One part per pole makes and breaks the current in a 63 A, 400 V circuit breaker. Positions are from the main pin's centre, along the line to the carrier's socket.
- Carrier: a socket 4.4 mm round, 9.1 mm ahead, in a slot 2.1 mm wide. It turns 28.6° to close.
- Main pin: 2 mm. The contacts touch after about 19°; from there the part must turn about the socket and lift off this pin, by up to 7°.
- Spring: 5.5 mm outside, 3.9 inside, standing on top 4.2 mm ahead. When closed it pushes 31 N along a line 5.1 mm from the socket's centre.
- Fixed silver-alloy tip: 5 mm wide, met 19.5 mm behind the pin and 0.7 above the line; when closed, its push passes 28.2 mm from the socket's centre.
- Flexible braid: 2.6 x 4.4 mm, against one flat side, starting 4 mm behind the pin.
- It carries 63 A continuously, breaks 15 kA, and lasts 10,000 operations.
- 2,000,000 a year.

Everything this contact does happens in one plane, so it is a flat lever, blanked from 1.9 mm copper strip and silvered. Bare copper would oxidise and heat up where it touches the tip. The thickness leaves 0.2 play in the carrier's slot.

The tail is a 4.2 round that turns in the socket. On the main pin sits a slot 2.1 wide instead of a hole. It lets the contact turn 11 degrees about its tail, more than the 7 needed, so the spring that opens the contact also loads it when closed. The force at the tip is 31 x 5.1 / 28.2 = 5.6 N.

A tang 2.6 wide and 2.4 high stands inside the spring and keeps it in place. The touching face is rounded, and the nose runs on about 3 past it.

Between braid and tip the arm is at least 4.25 high. That gives about 8.1 mm2, or 63 / 8.1 = 7.8 A/mm2. The pin's slot weakens the lever only outside this path.

The model, in build123d:

```python
"""Moving contact."""

from build123d import *

PLAY = 0.1


def polar(radius, angle):
    return Vector(radius, 0).rotate(Axis.Z, angle)


PIN_D = 2
CONTACT_T, KNUCKLE_R, SEAT_X, WIPE = 1.9, 2.1, 4.2, 11
POST_R = 9.1
TANG = [(SEAT_X + x, KNUCKLE_R + y, r) for x, y, r in ((1.3, 0, 0.3), (1.3, 2.4, 1), (-1.3, 2.4, 1), (-1.3, 0, 0.3))]
CONTACT = [*[(POST_R + KNUCKLE_R, side * KNUCKLE_R, KNUCKLE_R - 0.05) for side in (-1, 1)], *TANG, (0.8, KNUCKLE_R, 1), (-0.3, 2.8, 1), (-14, 5.3, 5),
           (-22.5, 5.1, 1), (-23, 2.9, 1), (-19.6, 0.3, 4), (-15, 1.2, 5), (-0.5, -4.8, 4), (5, -KNUCKLE_R, 5)]  # corners with their radii
PIN_SLOT = [Vector(POST_R, 0) - polar(POST_R, WIPE), Vector(0, -0.05)]  # the contact lifts off the main pin as it closes

with BuildPart() as contact:
    with BuildSketch():
        with BuildLine():
            FilletPolyline(*[corner[:2] for corner in CONTACT], radius=[corner[2] for corner in CONTACT], close=True)
        make_face()
        SlotArc(Edge.make_line(*PIN_SLOT), PIN_D + PLAY, mode=Mode.SUBTRACT)
    extrude(amount=CONTACT_T / 2, both=True)

result = contact.part
```
